- The outer skin of a saw's chip box, over a cast metal lid that hot chips warm; it also holds the window. 20,000 a year.
- Datum: arbor axis, blade's plane; X forward, Y up, Z outward.
- Lid's raised step: Z 42 to 57.7, radius about 86 at its foot and 72 at the top, running forward to X 100.
- Knob: 53 mm across at its foot, at (16, 24), seated at Z 47, on an M5 bolt into the saw. It clamps lid and cover together. The lid is sunk to Z 45 there.
- Two M4 screws into the lid, 18 mm either side of the knob's axis along X, hidden under the knob.
- Window: face at Z 59.8; corners (radius) at (-25, 56) 8, (-56, 33) 45, (-60, -3.5) 10, (-17, -3.5) 5, (-28, 15) 35. A 2 mm wide flange round it must be held down at Z 58.
- Knocks, oil.

This is a skin that hands and benches touch, not a structure, so it is a 2 mm moulding in PC-ABS V0: tough, and flame retardant over a box of hot chips. It follows the lid's step with a 0.3 mm gap, from radius 88 at Z 42 to 72 at Z 60. Rounded shoulders let it leave the mould along Z.

At the knob the gap closes. A sunk floor, Z 45 to 47, lies flat on the lid, so the knob's clamping force goes straight through 2 mm of plastic and doesn't bend the skin. The pocket is 54 mm across at its floor and leaves about 0.5 mm round the knob there. The floor has a 5.5 mm hole for the bolt and two of 4.5 mm for the screws.

The window's opening is 0.2 mm larger all round than its raised face. The underside at Z 58 bears on the window's flange and traps it against the lid, so the window needs no screws or glue.

CAD program (CadQuery, mm):

```python
"""Outer cover."""

from math import acos, copysign, cos, radians, sin, sqrt, tan
import cadquery as cq

DRAFT = 1.5
FLARE = cq.Vector(141, 23)
FACE = ((88, -21, 4), 42, (72, -15.5, 3), 60)
COVER_WALL = 2
KNOB_AT = (16, 24)
KNOB_D = 53
KNOB_Z = 47
WINDOW = [(-25, 56, 8), (-56, 33, 45), (-60, -3.5, 10), (-17, -3.5, 5), (-28, 15, 35)]
LID_SCREWS = [(KNOB_AT[0] + x, KNOB_AT[1]) for x in (-18, 18)]


def outline(corners, z=0, inset=0):
    """Anticlockwise outline through corners (x, y, radius), with all sides moved in."""
    points = [cq.Vector(x, y) for x, y, _ in corners]
    arcs = []
    for i, p in enumerate(points):
        a = (p - points[i - 1]).normalized()
        b = (points[(i + 1) % len(points)] - p).normalized()
        turn = a.cross(b).z
        p = p + (b - a) * (inset / turn)
        reach = max(corners[i][2] - copysign(1, turn) * inset, 0.4) * tan(acos(a.dot(b)) / 2)
        arcs.append((p - a * reach, p + b * reach))
    wire = cq.Workplane("XY", origin=(0, 0, z)).moveTo(arcs[-1][1].x, arcs[-1][1].y)
    for start, end in arcs:
        wire = wire.lineTo(start.x, start.y).tangentArcPoint(end, relative=False)
    return wire.close().val()


def pad(corners, root, tip, inset=0):
    """Drafted prism that has the outline's size at its tip."""
    root_inset = inset - abs(tip - root) * tan(radians(DRAFT))
    return cq.Workplane(obj=cq.Solid.makeLoft([outline(corners, root, root_inset), outline(corners, tip, inset)], True))


def hood_outline(r, floor, tip, z):
    way, reach = FLARE.normalized(), FLARE.Length - r + tip
    centre = cq.Vector(FLARE.x - sqrt(reach ** 2 - (FLARE.y - floor - tip) ** 2), floor + tip)
    start = way * r
    touch = centre + (FLARE - centre).normalized() * tip
    return (
        cq.Workplane("XY", origin=(0, 0, z))
        .moveTo(start.x, start.y)
        .threePointArc((0, r), (-sqrt(r * r - floor * floor), floor))
        .lineTo(centre.x, floor)
        .tangentArcPoint(touch, relative=False)
        .tangentArcPoint(start, relative=False)
        .close()
        .val()
    )


def bulge(step, inset=0):
    """One rounded step of the hood, or what lies inset under its skin."""
    low, z0, high, z1 = step
    first, last, wires = radians(20), radians(80), []
    for k in range(6):
        a = last - (last - first + radians(3.3 * inset)) * (1 - k / 5)
        across = (cos(first) - cos(a)) / (cos(first) - cos(last))
        up = (sin(a) - sin(first)) / (sin(last) - sin(first))
        r, floor, tip = (u + (v - u) * across for u, v in zip(low, high))
        wires.append(
            hood_outline(
                r - inset * cos(a),
                floor + inset * (0.5 + 0.5 * cos(a)),
                max(tip - inset, 1),
                z0 + (z1 - z0) * up - inset * sin(a) / sin(last),
            )
        )
    return cq.Workplane(obj=cq.Solid.makeLoft(wires))


def outer_cover_form(inset):
    r, z = KNOB_D / 2 + 0.5 + inset, KNOB_Z - inset
    height = FACE[3] + 1 - z
    knob_well = cq.Solid.makeCone(r, r + height * tan(radians(2)), height, cq.Vector(*KNOB_AT, z))
    return bulge(FACE, inset).cut(cq.Workplane(obj=knob_well))


knob_hole = cq.Workplane("XY", origin=(0, 0, 40)).pushPoints([KNOB_AT]).circle(5.5 / 2).extrude(10)
screw_holes = cq.Workplane("XY", origin=(0, 0, 40)).pushPoints(LID_SCREWS).circle(4.5 / 2).extrude(10)

cover = (
    outer_cover_form(0)
    .cut(outer_cover_form(COVER_WALL))
    .cut(pad(WINDOW, FACE[3] + 1, 56, -0.2))
    .cut(knob_hole)
    .cut(screw_holes)
)

result = cover
```
